- Job: anchor the arm that stops a shaft-mounted gearbox from turning with its shaft, in a rail cart.
- It is welded to the upright face of a steel cross beam.
- An M12 bolt joins it to the arm's rubber bush. The bolt's axis is horizontal, parallel to the beam's face and 50.9 mm from it.
- The bush is 28 mm long; its end face lies against the lug, on one side only.
- Load: 1.7 kN up or down at the bush's middle, reversing with every start and stop.
- The bolt must go in although welding shifts the lug a little.
- Dusty, dry, painted with the frame. 50 a year.

The load is small, but it comes from one side. The bush's middle lies 14 mm from the lug's face, so in a 10 mm plate it acts 19 mm from the plate's middle and twists it with 1.7 x 19 = 32 N m. Across the 48 mm wide nose that is about 23 MPa in shear, so 10 mm plate has ample strength.

In its own plane the lug is a short bracket. I widen it from R24 round the bolt to 90 mm at the weld. There 1.7 kN x 50.9 mm = 87 N m gives only 6 MPa, and the long foot keeps the reversing load on the weld low.

The hole is 13.5 mm for the M12 bolt, which takes up some welding error. Everything lies in one flat outline, so it is laser-cut from S235 and needs no machining.

CAD program (build123d, mm):

```python
"""Torque lug."""

import math
from build123d import *

PLATE = 10
AXLE_X = 470
CROSS_X = 218
MODULE = 4
GEAR_TEETH = 35
PINION_TEETH = 25
MESH_ANGLE = 30
CENTRES = MODULE * (GEAR_TEETH + PINION_TEETH) / 2
SHAFT_X = AXLE_X + CENTRES * math.cos(math.radians(MESH_ANGLE))
ARM_L = 295
BUSH_PIN = 12
TORQUE_LUG_L, TORQUE_LUG_FOOT, TORQUE_LUG_R = SHAFT_X - ARM_L - CROSS_X - PLATE, 90, 24


def holes(rows):
    """Round holes from rows of x, y and diameter."""
    with BuildSketch() as sketch:
        for x, y, d in rows:
            with Locations((x, y)):
                Circle(d / 2)
    return sketch.sketch


def link(r0, r1, centres):
    """Two circles on the x axis and the tangents between them."""
    lean = (r0 - r1) / centres
    rise = math.sqrt(1 - lean**2)
    a, b = (r0 * lean, r0 * rise), (centres + r1 * lean, r1 * rise)
    with BuildSketch() as sketch:
        with BuildLine():
            Line(a, b)
            ThreePointArc(b, (centres + r1, 0), (b[0], -b[1]))
            Line((b[0], -b[1]), (a[0], -a[1]))
            ThreePointArc((a[0], -a[1]), (-r0, 0), a)
        make_face()
    return sketch.sketch


with BuildPart() as lug:
    with BuildSketch():
        add(link(TORQUE_LUG_FOOT / 2, TORQUE_LUG_R, TORQUE_LUG_L))
        Rectangle(TORQUE_LUG_FOOT, 2 * TORQUE_LUG_FOOT, align=(Align.MAX, Align.CENTER), mode=Mode.SUBTRACT)
        add(holes([(TORQUE_LUG_L, 0, BUSH_PIN + 1.5)]), mode=Mode.SUBTRACT)
    extrude(amount=PLATE)

result = lug.part
```
